- The grip of a bicycle lock's key, for bare or gloved fingers.
- Datum: centre of the metal blade's round bow.
- Blade: bow 16 mm across and 4 mm thick, with a 6.4 mm hole centred 1.5 mm from the datum, away from the shank. The shank, 6 × 4 mm, leaves on the other side.
- With the key fully in, the lock's underside is 11 mm from the datum, across the shank. The key turns by 180°.
- Torque: 0.5 N m in normal use, up to 1.5 N m when forced.
- Must stay on the blade for good and take a key ring of 2 mm wire.
- Pocket, rain, -20 to 50 °C.
- 50,000 a year, plus spares.

Fingers need more width and softer edges than a 4 mm blade gives, so I mould PP straight over the bow. The head is 20 mm across, which covers the bow by 2 mm all round and stays 1 mm off the lock. The fingers press on opposite halves of the two faces, with their centres of pressure about 13 mm apart, so at 1.5 N m they press with a couple of 1.5 / 0.013 = 115 N.

It is 6.5 mm thick, which puts 1.25 mm of plastic on each face of the blade. The rim tapers by 2° from the middle, where the mould parts, toward both faces, and its edges are rounded by 1.2 mm.

PP does not bond to the metal. It flows through the bow's hole and joins the two faces there, which locks the head on. A 5 mm ring hole stays open in the middle of that plug, lined by 1.2 mm of plastic. It lies 6 mm in from the rim, so very small rings will not fit. The ring of 2 mm wire is a split ring, whose two turns take 2 × 2 = 4 mm: a 4 mm hole would leave them no play, and this one leaves 1 mm.

The bow's 6.4 mm hole would leave a lining of only (6.4 - 5) / 2 = 0.7 mm, so I ask the blade's designer to widen it to 7.4 mm on the same centre. That still leaves 8 - 1.5 - 3.7 = 2.8 mm of metal at the bow's edge. The head is drawn for the 7.4 mm hole.

The model, in CadQuery:

```python
"""Key head."""

import math

import cadquery as cq

KEY_W = 6
KEY_T = 4
BOW_D, HEAD_D, HEAD_T, RING_HOLE = 16, 20, 6.5, 5
RING_Z = -1.5
DRAFT = HEAD_T / 2 * math.tan(math.radians(2))


def drafted_disc(radius, end_radius, z=0):
    """A disc along X, with one radius in the middle and another at both ends."""
    return (
        cq.Workplane("XY", origin=(0, 0, z))
        .polyline([
            (-HEAD_T / 2, 0),
            (-HEAD_T / 2, end_radius),
            (0, radius),
            (HEAD_T / 2, end_radius),
            (HEAD_T / 2, 0),
        ])
        .close()
        .revolve(360, (0, 0, 0), (1, 0, 0))
    )


def key_blank():
    """The flat key, as far as the head holds it; its origin is the middle of the bow."""
    flat = cq.Workplane("YZ", origin=(-KEY_T / 2, 0, 0))
    bow = flat.circle(BOW_D / 2).extrude(KEY_T)
    shank = flat.center(0, HEAD_D / 2).rect(KEY_W, HEAD_D).extrude(KEY_T)
    ring = flat.center(0, RING_Z).circle(RING_HOLE / 2 + 1.2).extrude(KEY_T)
    return (
        bow.union(shank)
        .edges("|X")
        .edges(cq.selectors.BoxSelector((-KEY_T, -KEY_W, 1), (KEY_T, KEY_W, BOW_D / 2)))
        .fillet(1.5)
        .cut(ring)
    )


def key_head_skin():
    return (
        drafted_disc(HEAD_D / 2, HEAD_D / 2 - DRAFT)
        .edges("<X or >X")
        .fillet(1.2)
        .cut(drafted_disc(RING_HOLE / 2, RING_HOLE / 2 + DRAFT, RING_Z))
    )


result = key_head_skin().cut(key_blank())
```
